Back and top cover of a camera hood that stands on a cabinet's roof; 300 a year. Heights are from the roof, depths from the cabinet's back, left and right as seen from the front.

- It fits inside a steel band. The band's walls are 134.8 mm off the middle up to depth 93 mm, then curve with radii of 66 and 176 mm to a nose at 183 mm.
- Top face at height 115 mm, back face at depth 0. The band's rear corner has a radius of 14.2 mm.
- Two M4 screws come up through the roof at depth 12 mm, 105 mm either side of the middle. Each may be pulled with 26 N when the tablet in front is pushed.
- The camera's top lies at height 95 mm, depth 130 mm, on the middle. Its cables leave upward and return to a hub inside, 32 mm to the right at depth 134 mm. Both passages take grommets for 25 mm holes.
- The hub, 16 x 80 x 40 mm and 45 g, sticks to the inside of the back.

Top, back and rear foot are one piece of 1.21 mm DC01, so no seam runs across the hood's rear edge. It is laser-cut to the band's inner plan, gets one rolled corner and one bend, and is then welded in and powder coated.

The camera ends only 18.8 mm below the sheet, too little for a plug and its cable to turn. So one 25 mm hole lies straight above the camera and a second beside it, and the cables loop over the top. The holes leave 7 mm of sheet between them.

The rear corner has an inside radius of 13 mm, which makes 14.2 outside, flush with the band. Below it the back stays flat for the hub.

The foot turns 22 mm forward and holds two clinch nuts, since the sheet is too thin for an M4 thread. A pull of 26 N, 9.3 mm from the bend, gives 242 N mm. Even on a strip only 20 mm wide (4.9 mm³) that is 49 MPa.

CAD program (CadQuery, mm):

```python
"""Hood top. The roof lies at z = 446 and the cabinet's back at x = -127; x points to the front, y to the right."""

import cadquery as cq

T = 1.21
BEND = 1.5
M4_CLINCH = 5.4
USB_HOLE = 25
SIDES = (-1, 1)
REAR, FRONT = -152, 153
SIDE = 136
BACK = -127
ROOF = 446
FOOT = 22
HOOD_TOP = 561
HOOD_CORNER = 13
HOOD_PLAN = [(REAR, -SIDE), (-1, -SIDE), (104, 0), (-1, SIDE), (REAR, SIDE)]
SIDE_RADIUS, NOSE_RADIUS = 66, 176
AXIS = 3

HOOD_SCREWS = [(BACK + 12, s * 105) for s in SIDES]
GROMMETS = [(AXIS, 0), (AXIS + 4, 32)]


def hood_room():
    """The room inside the hood's band."""
    return (
        cq.Workplane("XY")
        .polyline(HOOD_PLAN)
        .close()
        .offset2D(-T, "intersection")
        .extrude(600)
        .edges("|Z")
        .edges("not (<X or >X)")
        .fillet(SIDE_RADIUS)
        .edges(">X")
        .fillet(NOSE_RADIUS)
    )


def holes(places, z, d, depth=12):
    """Cutters for holes that start at height z; a negative depth goes down."""
    return cq.Workplane("XY", origin=(0, 0, z)).pushPoints(places).circle(d / 2).extrude(depth)


# outer radii of the two bends
corner = HOOD_CORNER + T
bend = BEND + T

top = (
    cq.Workplane("XZ")
    .moveTo(FRONT, HOOD_TOP)
    .lineTo(BACK + corner, HOOD_TOP)
    .tangentArcPoint((BACK, HOOD_TOP - corner), relative=False)
    .lineTo(BACK, ROOF + bend)
    .tangentArcPoint((BACK + bend, ROOF), relative=False)
    .lineTo(BACK + FOOT, ROOF)
    .lineTo(BACK + FOOT, ROOF + T)
    .lineTo(BACK + bend, ROOF + T)
    .tangentArcPoint((BACK + T, ROOF + bend), relative=False)
    .lineTo(BACK + T, HOOD_TOP - corner)
    .tangentArcPoint((BACK + corner, HOOD_TOP - T), relative=False)
    .lineTo(FRONT, HOOD_TOP - T)
    .close()
    .extrude(SIDE, both=True)
    .intersect(hood_room())
    .cut(holes(HOOD_SCREWS, ROOF - T, M4_CLINCH))
    .cut(holes(GROMMETS, HOOD_TOP, USB_HOLE, -12))
)

result = top
```
